Design the contact bar that a delivery robot offers to its charging dock. Each robot has two, one above the other at 25 mm pitch, so 40 a year.

The dock's sprung pin slides onto the bar and carries 15 A for hours. Measured from the bar's middle, it lands up to 25 mm to either side and up to 4 mm high or low. It must not catch on anything.

The bar lies flat on a plastic block, on two countersunk 3 mm screws 64 mm apart, level with the middle. A 1.5 mm² charge lead is soldered to one end. The two bars must never be bridged by one pin, which is 8 mm across. They sit outdoors behind an opening, in spray.

Copper suits both jobs here: it carries the current and takes solder. The bar's section is 12 × 3 = 36 mm², 24 times that of its lead, so it stays cool at 15 A. That holds for the bar's length, but not for the spot under the pin. Bare copper tarnishes in spray, and a film of 20 mΩ there would make 15² × 0.02 = 4.5 W. A bare bar would therefore miss the need for 15 A for hours outdoors, so I have it plated all over with 10 µm of silver on 5 µm of nickel, which takes solder too. Silver tarnishes as well, but its film is soft and the sliding pin wipes through it: at about 1 mΩ the spot makes 15² × 0.001 = 0.225 W.

Height is a compromise. The pin needs ±4 mm, and 12 mm gives ±6. Between the two bars 13 mm then stay open, more than the 8 mm pin can bridge.

Length comes from the parking error. The screws stand at ±32, and with 6.2 mm countersinks the copper between them is plain to ±28.9, beyond the ±25 of the pin's middle. The heads sink below the surface, so a pin that lands further out slides over them. The bar runs on to 84 mm, which leaves room for the solder joint outside the screw.

I cut it by laser from 3 mm sheet, with 2 mm corner radii, countersink it, and tumble it to take the burrs off. The plating comes last, before the lead is soldered on.

The part in build123d (millimetres):

```python
"""Charge contact."""

from build123d import *

SHEET = 3
CONTACT = (84, 12, SHEET)  # before plating: silver on nickel adds 0.015 to each face
CONTACT_PITCH = 64
CONTACT_SINK = 6.2
CLEAR = {3: 3.4, 4: 4.5, 5: 5.5, 6: 6.6}
SIDES = (1, -1)


def corners(a, b):
    """The corners of a rectangle a by b about the origin; two points if one side is 0."""
    return list(dict.fromkeys((x * a / 2, y * b / 2) for x in SIDES for y in SIDES))


with BuildPart() as bar:
    with BuildSketch():
        RectangleRounded(*CONTACT[:2], 2)
    extrude(amount=CONTACT[2])
    with Locations(*[(*at, CONTACT[2]) for at in corners(CONTACT_PITCH, 0)]):
        CounterSinkHole(CLEAR[3] / 2, CONTACT_SINK / 2, counter_sink_angle=90)

result = bar.part
```
